- Closes the base of a floor-standing hot table and lets in cooling air. Datum: the middle of the frame, x to the right, y to the rear.
- Frame opening: 3900 x 1100. Bearers 50 wide cross it at x ±600, ±1300 and ±1925, set so that the floor comes flush with the frame.
- Control box: M6 screws from below at x ±650, y -480 and -360.
- Cable tray: M6 screws into the bearers at y 100.
- Supply gland, 69 across corners, at (900, -380).
- Earth stud M6, standing on a bearer at (600, -140).
- 160 m³/h of room air enters a duct, 148 x 257 inside, centred at (-1075, -390). No finger of 12 mm may pass. The duct's foot is held by M6 screws from above at x -1165, y -480 and -300.
- Dry indoor use; 20 a year.

Six bearers already carry the load, so the floor can be one flat 1.5 sheet, laser-cut with every opening and stitch-welded to them. At 3898 x 1098 it drops into the frame with 1 to spare all round. Mild steel welds to the bearers and is painted with the frame.

The air sets the largest cut-out. Sixteen slots of 120 x 10 give 189 cm², so 160 m³/h passes at about 2.4 m/s. The slots are too narrow for a 12 mm finger, and the pattern of 120 x 235 stays inside the duct.

The gland gets a 90 hole, about 10 clear of its corners. A 30 hole lets the earth stud stand on the thick bearer. Screws for box and tray pass through 8 holes, which forgive some welding error. The duct's two screws are driven from above where no nut can be held, so those holes take pressed-in M6 clinch nuts.

CAD program (CadQuery, mm):

```python
"""Cabinet floor."""

import cadquery as cq

LENGTH, WIDTH = 4000, 1200
TUBE_W = 50
INNER_L, INNER_W = LENGTH - 2 * TUBE_W, WIDTH - 2 * TUBE_W
FLOOR_T, FLOOR_BEARER_X = 1.5, (600, 1300, (INNER_L - TUBE_W) / 2)
FRAME_EARTH_AT, FRAME_EARTH_HOLE = (FLOOR_BEARER_X[0], -140), 30  # the stud stands on a bearer, through the floor
FLOOR_GAP, FLOOR_HOLE, SUPPLY_HOLE, CORNER_R = 1, 8, 90, 3
INLET_SLOT, INLET_PITCH, INLET_ROWS = (120, 10), 15, 16  # let room air into the duct
TRAY_Y = 100
TRAY_SCREW_X = [s * x for s in (-1, 1) for x in FLOOR_BEARER_X]
BOX_L = 2000
BOX_SCREWS = [(x, y) for x in (-650, 650) for y in (-480, -360)]
FAN_Y = -390
HOOD_L = 150
HOOD_SCREW_PITCH = 180
INLET_X, HOOD_X, HOOD_SCREW_OUT = -(BOX_L + HOOD_L) / 2, -BOX_L / 2 - HOOD_L, 15
SUPPLY_AT = (900, -380)
CLINCH = {4: (5.4, 7.9, 2), 5: (6.4, 8.7, 2), 6: (8.7, 11, 4)}

HOOD_FIXINGS = [(HOOD_X - HOOD_SCREW_OUT, FAN_Y + s * HOOD_SCREW_PITCH / 2) for s in (-1, 1)]

result = (
    cq.Workplane("XY")
    .rect(INNER_L - 2 * FLOOR_GAP, INNER_W - 2 * FLOOR_GAP)
    .extrude(FLOOR_T)
    .edges("|Z")
    .fillet(CORNER_R)
    .faces(">Z")
    .workplane(origin=(0, 0, 0))
    .pushPoints(BOX_SCREWS + [(x, TRAY_Y) for x in TRAY_SCREW_X])
    .hole(FLOOR_HOLE)
    .pushPoints([SUPPLY_AT])
    .hole(SUPPLY_HOLE)
    .pushPoints([FRAME_EARTH_AT])
    .hole(FRAME_EARTH_HOLE)
    .pushPoints(HOOD_FIXINGS)
    .hole(CLINCH[6][0])
    .pushPoints([(INLET_X, FAN_Y + (i - (INLET_ROWS - 1) / 2) * INLET_PITCH) for i in range(INLET_ROWS)])
    .slot2D(*INLET_SLOT)
    .cutThruAll()
)
```
